Under the middle of a table's end rail stands a short leg, 40 of them a year, which fills the 575 mm between a levelling foot's plate and the rail's underside. Taking its lower end as zero, a 60 mm square brace butts against its inner face with its axis at 30 mm and two M8 screw ports at 45 mm, 15 mm to each side of the leg's axis; two more such braces butt against its side faces, held by the foot's plate; the rail above has slots and two key holes at (−15, −15) and (15, 15), with x along the rail and y toward the brace on the inner face, and the foot's plate has two screw holes in the same places. The foot's M12 stud rises up to 35 mm into the leg on its axis. The leg carries up to 1,900 N, including a person leaning on the table.

Strength hardly matters here: 1,900 N on about 1,080 mm² of section is 1.8 MPa. Joining the neighbours does, so the leg is a 575 mm length of 60 × 60 slotted aluminium profile, as wide as the brace. The profile's hollow middle leaves room for the foot's stud.

Both ends get two M8 threads, 22 deep, in diagonal ports of the profile. The lower pair takes the foot plate's screws. Screws in the upper pair have their heads in the rail's slots and are tightened through the rail's key holes.

The brace is held the same way, by screws in its own end with their heads in this leg's slots. Two 6.6 mm holes right through the leg, 45 mm up, let a key reach them from outside. Only a saw, a drill and a tap are needed.

The part in CadQuery (millimetres):

```python
"""End leg."""

import cadquery as cq

CORE = {3: 2.5, 4: 3.3, 5: 4.2, 6: 5, 8: 6.8, 12: 10.2}  # tap drills

PROFILE = 60
HALF = PROFILE / 2
SLOT_AT = 15  # two slots a face, with a screw port behind each pair
LEG_BOTTOM = 75
END_RAIL_TOP = 710
END_LEG_L = END_RAIL_TOP - PROFILE - LEG_BOTTOM
PORT_THREAD = 22  # M8 button heads lie in the other member's slots and are tightened through it
KEY_HOLE = 6.6
PORTS = [-SLOT_AT, SLOT_AT]
DIAGONAL = [(-SLOT_AT, -SLOT_AT), (SLOT_AT, SLOT_AT)]
BRACE_SCREW_Z = HALF + SLOT_AT


def t_slot(opening, lip, cavity, upright, depth):
    """Closed outline of a T-slot, with +y leaving the face; the cavity begins to narrow at the depth upright."""
    half = [(opening / 2, 1), (opening / 2, -lip), (cavity / 2, -lip), (cavity / 2, -upright), (opening / 2, -depth)]
    points = [(-x, y) for x, y in half] + half[::-1]
    return points + points[:1]


def frame_section():
    """60 x 60 slotted profile, slot 8."""
    arm = [(9, 11.5), (9, 19.5), (4.5, 24), (4.5, 27.5), (-4.5, 27.5), (-4.5, 24), (-9, 19.5), (-9, 11.5)]
    hollow = arm + [(-y, x) for x, y in arm] + [(-x, -y) for x, y in arm] + [(y, -x) for x, y in arm]
    places = []
    for at in PORTS:
        places += [(at, HALF, 0), (-HALF, at, 90), (at, -HALF, 180), (HALF, at, 270)]
    return (
        cq.Sketch()
        .rect(PROFILE, PROFILE)
        .vertices()
        .fillet(2)
        .reset()
        .push([cq.Location(cq.Vector(x, y, 0), cq.Vector(0, 0, 1), turn) for x, y, turn in places])
        .polygon(t_slot(8.2, 2.1, 16.5, 4.8, 9), mode="s")
        .reset()
        .polygon(hollow + hollow[:1], mode="s")
        .reset()
        .push([(x, y) for x in PORTS for y in PORTS])
        .circle(CORE[8] / 2, mode="s")
        .reset()
    )


def leg_threads(z, depth):
    return cq.Workplane("XY", origin=(0, 0, z)).pushPoints(DIAGONAL).circle(8 / 2).extrude(depth)


key_holes = (
    cq.Workplane("XZ", origin=(0, HALF, 0))
    .pushPoints([(x, BRACE_SCREW_Z) for x in PORTS])
    .circle(KEY_HOLE / 2)
    .extrude(PROFILE)
)

result = (
    cq.Workplane("XY")
    .placeSketch(frame_section())
    .extrude(END_LEG_L)
    .cut(key_holes)
    .cut(leg_threads(0, PORT_THREAD))
    .cut(leg_threads(END_LEG_L, -PORT_THREAD))
)
```
